Design the pull handle of a 0.9 kg plug-in power supply. It stands in front of the fan and must take a 100 N straight pull.

Datum: the case's left side, the fan panel's face, and the case's mid-height.

- On the left, an ear of the steel cover, 0.8 thick and 8 high, runs 8.3 forward along the side. A countersunk 3 mm screw for plastics, 8 long, comes through it 4.3 in front of the panel.
- On the right, the panel has an M3 thread 49.4 from the left side and 5.95 below mid-height, for a pan head of 5.6.
- The fan's guard stands 5.6 out from the panel, between 9.3 and 39.1 from the left.
- A lamp at 48.3, 11.1 above mid-height, must stay visible.
- The mains plug needs the space beyond 55. Forward room is 39.

The fan blows warm air past it. Quantity: 200,000 a year.

A U lying at mid-height, 5 thick, takes little of the fan's air and leaves the lamp in view. It reaches 30.6 forward, so fingers have 16.4 between the guard and the bar.

The bar is 8.6 deep, with 1.2 rims on a 1.6 web: stiff in the direction of pull, with thin even walls for moulding. A 100 N pull in the middle gives 100 x 44 / 4 = 1,100 N·mm, or 24 MPa on 46 mm³. PA6 with 30% glass, flame-retardant, bears that warm.

The left leg ends in a boss 8.2 wide, which clears the guard by 1.1. A recess 0.8 deep takes the ear flush, and the screw forms its thread in a 2.5 pilot. The right leg has a foot 2.4 thick with a 3.4 hole, between two cheeks that stiffen it beside the screw's head.

The mould parts at mid-height, with draft on boss and foot; one slide forms the seat and the foot's hole, another the recess and pilot. The foot's right cheek starts 3.4 from the screw's axis, level with the wall of the pocket in the leg, and is 1.2 thick. At 3.1 it would jut 0.3 under that pocket and lock the part in the lower half: glass-filled PA6 is too stiff to spring off that.

CAD program (FreeCAD, mm):

```python
"""Handle. Origin: the left front corner of the case, at the handle's mid height."""

import math

import FreeCAD as App
import Part
from FreeCAD import Vector

H = 38.5
T = 0.8
STEP_X = 54
GRIP_Z, GRIP_T, GRIP_X0, GRIP_OUT, GRIP_BAND, GRIP_R = H / 2, 5, 1.3, 30.6, 8.6, 15.4
RIM, WEB, RIB, RIB_PITCH, RIB_ANGLE = 1.2, 1.6, 1.1, 9.2, 50
BOSS_W, BOSS_L, BOSS_H, CHEEK_H, SIDE_EAR_H = 8.2, 8.6, 6.6, 11.4, 8
FOOT_X, FOOT_Z, FOOT_T = 49.4, 13.3, 2.4
DRAFT = 1

ORIGIN = Vector(0, 0, 0)
X, Y, Z = Vector(1, 0, 0), Vector(0, 1, 0), Vector(0, 0, 1)


def block(x0, x1, y0, y1, z, height):
    return Part.makeBox(x1 - x0, y1 - y0, height, Vector(x0, y0, z))


def tapered(x0, x1, y0, y1, depth, draft):
    """A block that goes down from z = 0 and narrows on all four sides."""
    d = depth * math.tan(math.radians(draft))
    wedge = Part.makeWedge(x0, 0, y0, y0 + d, x0 + d, x1, depth, y1, y1 - d, x1 - d)
    return wedge.rotated(ORIGIN, X, -90)


def tapered_both(x0, x1, y0, y1, depth, draft):
    lower = tapered(x0, x1, y0, y1, depth, draft)
    upper = lower.rotated(Vector(0, (y0 + y1) / 2, 0), X, 180)
    return lower.fuse(upper)


x0, x1, out = GRIP_X0, STEP_X, -GRIP_OUT
middle, half = (x0 + x1) / 2, GRIP_T / 2


def u_shape(inset, z, height):
    box = block(x0 + inset, x1 - inset, out + inset, -out, z, height)
    upright = [e for e in box.Edges if abs(e.Curve.Direction.z) > 0.5]
    return box.makeFillet(GRIP_R - inset, upright)


band = (
    u_shape(0, -half, GRIP_T)
    .cut(u_shape(GRIP_BAND, -half, GRIP_T))
    .cut(block(0, x1, 0, -out, -half, GRIP_T))
    .cut(block(BOSS_W, middle, 1 - BOSS_L, 0, -half, GRIP_T))  # clears the guard
)

z = WEB / 2
pockets = (
    u_shape(RIM, z, half)
    .cut(u_shape(GRIP_BAND - RIM, z, half))
    .cut(block(0, middle, -BOSS_L - 2.4, -out, z, half))
    .cut(block(middle, x1, -FOOT_T, -out, z, half))
)
for x in (middle - RIB_PITCH, middle, middle + RIB_PITCH):
    rib = block(x - RIB / 2, x + RIB / 2, out - GRIP_BAND, out + GRIP_BAND, z, half)
    pockets = pockets.cut(rib)
pockets = pockets.cut(
    block(x1 - GRIP_BAND, x1 + GRIP_BAND, out + GRIP_R, out + GRIP_R + RIB, z, half)
)
for x, angle in ((x0 + GRIP_R, 180 + RIB_ANGLE), (x1 - GRIP_R, -RIB_ANGLE)):
    rib = (
        block(0, GRIP_R, -RIB / 2, RIB / 2, z, half)
        .rotated(ORIGIN, Z, angle)
        .translated(Vector(x, out + GRIP_R, 0))
    )
    pockets = pockets.cut(rib)

rounded = [
    e
    for e in band.Edges
    if abs(e.CenterOfMass.z) > half / 2 and e.CenterOfMass.y < -BOSS_L - 1
]
handle = (
    band.makeFillet(0.5, rounded)
    .fuse(tapered_both(0, BOSS_W, -BOSS_L, 1, BOSS_H / 2, DRAFT))  # screw boss
    .fuse(tapered_both(0, 3.6, -BOSS_L, 1, CHEEK_H / 2, DRAFT))
)

# the foot under the right leg
foot_h = GRIP_Z - FOOT_Z + 3.4
foot = (
    tapered(x1 - GRIP_BAND, x1, -FOOT_T, 1, foot_h, DRAFT / 2)
    .fuse(tapered(x1 - GRIP_BAND, FOOT_X - 2.9, -6, 1, foot_h, DRAFT / 2))
    .fuse(tapered(x1 - RIM, x1, -6, 1, foot_h, DRAFT / 2))  # level with the pocket's wall, so that the mould opens
)

ear_l, ear_h = 2 * BOSS_L + 1, SIDE_EAR_H + 0.3
handle = (
    handle.fuse(foot)
    .removeSplitter()
    .cut(block(-5, x1 + 5, 0, 5, -H / 2, H))
    .cut(pockets)
    .cut(pockets.mirror(ORIGIN, Z))
    .cut(block(-T, T, -ear_l / 2, ear_l / 2, -ear_h / 2, ear_h))  # takes the cover's ear
    .cut(Part.makeCylinder(1.25, BOSS_W, Vector(0, -BOSS_L / 2, 0), X))
    .cut(Part.makeCylinder(1.7, FOOT_T + 0.1, Vector(FOOT_X, 0, FOOT_Z - GRIP_Z), -Y))
    .removeSplitter()
)

result = handle
Part.show(result)
```
